Insulation is needed between the coils of a 400 V class motor and their iron, and between neighbouring coils, which may belong to different phases.

1. One liner serves one side of one coil. Its space, measured along the tooth from the motor's axis, runs from 34.5 to 51.5 mm. It lies between the tooth's flank, 5.25 mm off the tooth's centreline, and the slot's middle, 15 degrees off it.
2. Toward the rotor the slot is open by 3.5 mm.
3. The iron is 108 mm long. Plastic saddles at both ends lift the wire 4 mm clear of it.
4. The coil is wound while the slot stands open; the next tooth closes against it afterwards.
5. The winding is class F and is varnished.
6. 144,000 a year.

Because the coil is wound in the open, the liner can wrap it completely instead of lining only the iron. It is die-cut from 0.25 mm polyester film faced with aramid paper, and creased hot along four lines.

Its three middle panels lie under the tooth's tip, along the flank and against the yoke. The outer two are flaps of 7 and 15 mm, folded over the finished coil along the slot's middle. They overlap by just over 4 mm, which closes the side toward the next coil and leaves no straight path out. The panel under the tip closes the side toward the rotor: it runs on past the tip, to within 0.4 mm of the slot's middle. Along the whole liner, two neighbouring coils then have at least two layers, 0.5 mm, between them. Past its ends, where the wire turns over the saddles, only the wire's enamel, the varnish and a gap of at least 1.3 mm part them.

The liner is 114 mm long, so 3 mm stands out at each end of the iron. That adds creepage distance and still stays below the 4 mm saddle, where the wire turns. The creases have an inside radius of 0.3 mm.

The part in CadQuery (millimetres):

```python
"""Slot liner. Lines one flank of a tooth. Its flaps are folded over the wound coil, which closes the slot and parts the phases; z = 0 is the middle of the stack."""

import math
import cadquery as cq

SLOTS = 12
SHEET_T = 0.5
SHEETS = 216
STACK = SHEETS * SHEET_T
TOOTH_W = 10.5
TIP_BACK = 34.5
YOKE_AT = 51.5
LINER_T, LINER_OVER, LINER_R, LINER_FLAPS = 0.25, 3, 0.3, (7, 15)
LINER_GAP, LINER_PLAY = 0.1, 0.03  # from the slot's middle to the outer flap, and between the layers


def tan(degrees):
    return math.tan(math.radians(degrees))


def polar(radius, degrees):
    return radius * math.cos(math.radians(degrees)), radius * math.sin(math.radians(degrees))


SLOT_HALF = 180 / SLOTS


def beside_slot(x, gap):
    """The point at x along a tooth that lies gap short of the slot's middle."""
    return x, x * tan(SLOT_HALF) - gap / math.cos(math.radians(SLOT_HALF))


def liner_path(inset=0):
    """The corners of the liner beside the tooth on +x, from its inner flap round to its outer one; without inset, the face that lies on the iron."""
    inner, outer, flank = LINER_GAP + LINER_T + LINER_PLAY, LINER_GAP, TOOTH_W / 2 + inset
    ends = [(cq.Vector(beside_slot(x, gap)) + cq.Vector(polar(flap, SLOT_HALF)) + cq.Vector(polar(inset, SLOT_HALF - 90))).toTuple()[:2]
            for x, gap, flap in ((TIP_BACK, inner, LINER_FLAPS[0]), (YOKE_AT, outer, -LINER_FLAPS[1]))]
    return [ends[0], beside_slot(TIP_BACK + inset, inner + inset), (TIP_BACK + inset, flank), (YOKE_AT - inset, flank), beside_slot(YOKE_AT - inset, outer + inset), ends[1]]


outside, inside = liner_path(), liner_path(LINER_T)
liner = cq.Workplane("XY").polyline(outside + inside[::-1]).close().extrude(STACK / 2 + LINER_OVER, both=True)
for path, radius in ((outside, LINER_R + LINER_T), (inside, LINER_R)):
    for x, y in path[1:-1]:
        liner = liner.edges(cq.selectors.NearestToPointSelector((x, y, 0))).fillet(radius)

result = liner
```
